A robot's turret turns ±170° on a fixed base. This part guides a loose 36 mm bundle of leads up through the hollow gearbox between them and keeps the grease out. Heights are from the underside of the base's shelf, upwards.

- Shelf: bore 71 through 22 mm, four M5 threads in the underside on an 86 circle. Below it, 120 mm across is free.
- Gearbox carrier, fixed: bore 71 from 22 up. An O-ring of 2 mm cord lies at the joint and must seal on this part.
- Gearbox input, turning fast: bore 62, from 30 up.
- Lip seal 60 x 75 x 8 in the turret, at 147 to 155. The opening above it is 64 wide and ends at 165; the leads must leave above that.
- A split plastic bush snaps into each mouth: body 53, reaching 12 in, with a barb 54 across from 8.3 to 9.3 behind the mouth.
- 400 a year.

The bushes fix the bore at 53 and the seal fixes the outside at 60, which leaves a 3.5 mm wall. C45 steel gives the seal lip a firm running surface, and everything but the screw holes is round, so I turn it from thick-walled tube. The lip's track, from 147 to 155, is then plunge-ground to Ra 0.2 to 0.8, because turning marks would wear the lip and let grease past.

A flange 98 across and 6 thick bears on the shelf and takes the four screws. Above it a 70.96 mm pilot rises 28 mm. It fills the shelf's bore and goes 6 mm into the carrier, so it centres the tube and gives the O-ring a seat on both sides of the joint. It stops 2 mm short of the turning input, where the tube drops to 59.96 and clears the 62 bore by 1 mm all round.

The tube ends 169 mm above the shelf's underside, 4 mm above the turret's opening. Behind each mouth a groove 3.15 wide and 0.7 deep, starting at 8, catches the barb. A taper at the pilot's end leads it through the O-ring. The taper at the tube's top is too short for the seal: it starts at 58.5, where a 60 mm shaft that enters against the lip should start at 56 or less, so the lip can catch and fold. Turned down to 56, the end would leave the bush a rim of only 0.5 mm to bear on. So I have the tube fitted with a tool: a greased plastic nose, tapering from 58.5 to 55 over 6 mm, that is plugged into the upper mouth before the tube goes in from below, and is drawn out through the turret's opening. It is needed again whenever the tube has been out.

CAD program (CadQuery, mm):

```python
"""J1 cable tube. z = 0 is its lower mouth, 6 under the shelf's underside; SHELF_Z0, SHELF_Z1 and TUBE_TOP count from the bottom of the base."""

import cadquery as cq

CLEARANCE = {3: 3.4, 4: 4.5, 5: 5.5, 6: 6.6, 8: 9.0, 10: 11.0, 12: 13.5, 16: 18.0}
PLAY = 0.04  # a pilot or shaft is this much under its bore

J1_UNIT_BORE = 71
SHELF_Z0 = 143
SHELF_Z1 = 171
TUBE_D, TUBE_BORE, TUBE_FLANGE, TUBE_FLANGE_T, TUBE_TOP = 60, 53, 98, 6, 312
BUSH_GROOVE_AT, BUSH_GROOVE_W, BUSH_GROOVE_DEPTH = 8, 3.15, 0.7  # behind each mouth of a cable tube, for the barb of its bush
TUBE_SCREW_SIZE, TUBE_SCREW_CIRCLE = 5, 86
TUBE_LENGTH = TUBE_TOP - SHELF_Z0 + TUBE_FLANGE_T


def tube_profile(d, bore, flange, thickness, length, pilot, pilot_l):
    """The tube's half section as (diameter, height)."""
    end = thickness + pilot_l
    return [
        (bore + 2, 0),
        (flange, 0),
        (flange, thickness),
        (pilot - PLAY, thickness),
        (pilot - PLAY, end - 2),
        (pilot - 1.5, end),
        (d - PLAY, end),
        (d - PLAY, length - 2),
        (d - 1.5, length),
        (bore + 2, length),
        (bore, length - 1),
        (bore, 1),
    ]


J1_TUBE = tube_profile(TUBE_D, TUBE_BORE, TUBE_FLANGE, TUBE_FLANGE_T, TUBE_LENGTH, J1_UNIT_BORE, SHELF_Z1 - SHELF_Z0)


def bush_grooves(tube, length, bore):
    """Cuts the groove behind each mouth of a cable tube."""
    for z in (BUSH_GROOVE_AT, length - BUSH_GROOVE_AT - BUSH_GROOVE_W):
        groove = cq.Workplane("XY", origin=(0, 0, z)).circle(bore / 2 + BUSH_GROOVE_DEPTH).extrude(BUSH_GROOVE_W)
        tube = tube.cut(groove)
    return tube


# The seal's lip runs from z = 153 to 161, which is plunge-ground to Ra 0.2 to 0.8.
# To pass that lip, the upper mouth takes a greased fitting nose that tapers from 58.5 to 55 over 6 mm.
tube = (
    cq.Workplane("XZ")
    .polyline([(d / 2, z) for d, z in J1_TUBE])
    .close()
    .revolve(360, (0, 0, 0), (0, 1, 0))
)
tube = bush_grooves(tube, TUBE_LENGTH, TUBE_BORE)

screw_holes = (
    cq.Workplane("XY")
    .polarArray(TUBE_SCREW_CIRCLE / 2, 45, 360, 4)
    .circle(CLEARANCE[TUBE_SCREW_SIZE] / 2)
    .extrude(TUBE_FLANGE_T)
)
tube = tube.cut(screw_holes)

result = tube
```
